Design the block that joins a lathe tool to its quick change post; 20,000 a year. Measure forward from the post's side face, up from the block's base and sideways from the middle.

- **Post:** vertical dovetail, 60 degrees, 42.85 mm wide at its floor, 9.7 mm deep. The post also bears on the back faces.
- **Tool:** square shanks, 4.76 to 12.7 mm, some sharp-cornered, seated below and behind.
- **Clamp screws:** four vertical M8 x 20, with 5.3 x 4 mm points, 18.5 mm forward, at 17 and 31 mm each side. Each presses with 5,500 N.
- **Stud:** M10 x 1, 16.5 mm forward, in the middle. Its 7 x 2.5 mm point seats 27.1 mm up, tightened with 10 N m.
- **Nut on the stud:** must be able to come down to 39 mm.

The cut adds 2,000 N downward at one end of the tool's seat. Expect chips, coolant, an oil film and bare hands.

The screws try to spread the tool slot, so the block is 42CrMo4, milled from bar, hardened to 40 to 45 HRC, ground on the dovetail, back faces and slot floor, and blackened. Slot and dovetail run right through, which suits milling and grinding.

The slot is 11.1 mm deep in a 25 mm block. Its back wall is then 4.6 mm behind the screws' axis, which still stands over a 4.76 mm shank, and at least 3.9 mm of web remains in front of the dovetail. It is 14.5 mm high, 1.8 mm more than the largest shank. A 1 mm radius relief, 0.3 mm under both seats, clears sharp shanks and gives the wheel run-out.

The upper lip is 12.5 mm thick. This gives the M8 threads more than a diameter of engagement and leaves 1.5 mm under the stud's blind hole. That hole is tapped 9.5 mm of its 11 mm depth. The lower lip is 11.1 mm thick. Outer edges have 0.6 mm chamfers for the hand, and the slot's long front edges 0.3 mm. The slot's edges in the two end faces have the same 0.3 mm: left sharp in hardened steel, they could cut a bare hand.

The model, in CadQuery:

```python
"""Body.

Its front is at y = 0 and its base at z = 0. y runs backward: the post's side face, from which the brief
measures forward, is at y = 25.
"""

import math

import cadquery as cq

LENGTH = 76.2
THICKNESS = 25
HEIGHT = 38.1
EDGE_CHAMFER = 0.6
ROOT_R = 0.5  # in the corners of the dovetail and of the slot's roof
DOVETAIL_WIDTH = 42.85  # at its floor
DOVETAIL_DEPTH = 9.7
DOVETAIL_ANGLE = 60
DOVETAIL_MOUTH = 35.5  # between the blunted tips
DOVETAIL_Y = THICKNESS - DOVETAIL_DEPTH
SLOT_FLOOR = 11.1
SLOT_HEIGHT = 14.5
SLOT_DEPTH = 11.1  # AXA No. 1: 7/16 in, so that the screws stand over the smallest shank at the back wall
SLOT_ROOF = SLOT_FLOOR + SLOT_HEIGHT
LIP_CHAMFER = 0.3
RELIEF_D = 2
RELIEF_UNDERCUT = 0.3
RELIEF_Y = SLOT_DEPTH + RELIEF_UNDERCUT - RELIEF_D / 2
RELIEF_Z = SLOT_FLOOR - RELIEF_UNDERCUT + RELIEF_D / 2
SCREW_D = 8
SCREW_COUNTERSINK = 9
SCREW_XS = (-31, -17, 17, 31)
SCREW_Y = 6.5
STUD_D = 10
STUD_PITCH = 1
STUD_COUNTERSINK = 10.8
STUD_Y = 8.5
STUD_DRILL_DEPTH = 11
STUD_TAP_DEPTH = STUD_DRILL_DEPTH - 1.5 * STUD_PITCH


def body_plan():
    """The body's outline from above."""
    tip_y = DOVETAIL_Y + (DOVETAIL_WIDTH - DOVETAIL_MOUTH) / 2 * math.tan(math.radians(DOVETAIL_ANGLE))
    right = [
        (LENGTH / 2, 0),
        (LENGTH / 2, THICKNESS),
        (DOVETAIL_MOUTH / 2, THICKNESS),
        (DOVETAIL_MOUTH / 2, tip_y),
        (DOVETAIL_WIDTH / 2, DOVETAIL_Y),
    ]
    left = [(-x, y) for x, y in reversed(right)]
    return cq.Workplane("XY").polyline(right + left).close()


body = (
    body_plan()
    .extrude(HEIGHT)
    .edges("|Z").edges(">>Y[1]").fillet(ROOT_R)
    .edges("|Z").edges("<Y or >Y").chamfer(EDGE_CHAMFER)
    .faces("|Z").edges().chamfer(EDGE_CHAMFER)
)

# Tool slot
slot = (
    cq.Workplane("YZ", origin=(-LENGTH / 2, 0, SLOT_FLOOR))
    .rect(SLOT_DEPTH, SLOT_HEIGHT, centered=False)
    .extrude(LENGTH)
    .edges("|X and >Y").fillet(ROOT_R)
)
relief = (
    cq.Workplane("YZ", origin=(-LENGTH / 2, RELIEF_Y, RELIEF_Z))
    .circle(RELIEF_D / 2)
    .extrude(LENGTH)
)
body = body.cut(slot.union(relief))
# All round the slot's mouth, along the front and in both end faces, but not along the corners inside
around_slot = cq.selectors.BoxSelector((-LENGTH, -1, SLOT_FLOOR - 1), (LENGTH, SLOT_DEPTH + 1, SLOT_ROOF + 1))
body = body.edges(around_slot).edges("<Y or (not |X)").chamfer(LIP_CHAMFER)

# Tapped holes in the upper lip
body = (
    body.faces(">Z").workplane(origin=(0, 0, HEIGHT))
    .pushPoints([(x, SCREW_Y) for x in SCREW_XS])
    .cskHole(SCREW_D, SCREW_COUNTERSINK, 90, depth=HEIGHT - SLOT_ROOF)
)
body = (
    body.faces(">Z").workplane(origin=(0, 0, HEIGHT))
    .pushPoints([(0, STUD_Y)])
    .cskHole(STUD_D, STUD_COUNTERSINK, 90, depth=STUD_TAP_DEPTH)
)
body = (
    body.faces(">Z").workplane(origin=(0, 0, HEIGHT))
    .pushPoints([(0, STUD_Y)])
    .hole(STUD_D - STUD_PITCH, STUD_DRILL_DEPTH)
)

result = body
```
